Needed: 300 a year of the cross member that carries the two front deck posts of a delivery robot. Sizes are in mm from its middle, on its top face.
- The posts stand at 163 to either side. Each has an M12 foot 15 long under a shoulder of 21 diameter, and brings down up to 1.5 kN.
- Two chassis rails of 3 mm steel sheet carry the member; their outer faces are 95.2 to either side.
- Directly below each post a rubber buffer of 20 diameter presses upward with up to 380 N. After that, an aluminium suspension arm 38 wide stops against the underside.
- The posts place the deck, so their threads must be true to each other although the chassis around them is welded.

Each end is a short cantilever: 1.5 kN at 68 mm from the rail gives 102 N m. Flat bar of 25.4 x 15.875 mm has a section modulus of 1067 mm³, so it sees 96 MPa, well under half the yield of S235. A folded section could carry that too, but it would need separate threaded bosses and a stop face. The bar has both in itself.

The thickness also suits the posts' feet. A 15 mm stud ends 0.9 mm inside the bar, so nothing stands out below, where the buffer bears on the flat round the hole.

The bar is just sawn, 366 mm long, which leaves 20 mm beyond each thread's centre. It goes through both rails and is welded there. The M12 threads are drilled and tapped only after that, in a jig, since welding would pull finished threads out of place.

The model, in FreeCAD:

```python
"""Post beam."""

import FreeCAD as App
import Part
from FreeCAD import Vector

POST_X = 163
POST_THREAD = 12
BEAM_W = 25.4
BEAM_H = 15.875
BEAM_L = 366

bar = Part.makeBox(BEAM_L, BEAM_W, BEAM_H, Vector(-BEAM_L / 2, -BEAM_W / 2, -BEAM_H))
holes = [Part.makeCylinder(POST_THREAD / 2, BEAM_H + 2, Vector(x, 0, -BEAM_H - 1)) for x in (-POST_X, POST_X)]

result = bar.cut(holes)
Part.show(result)
```
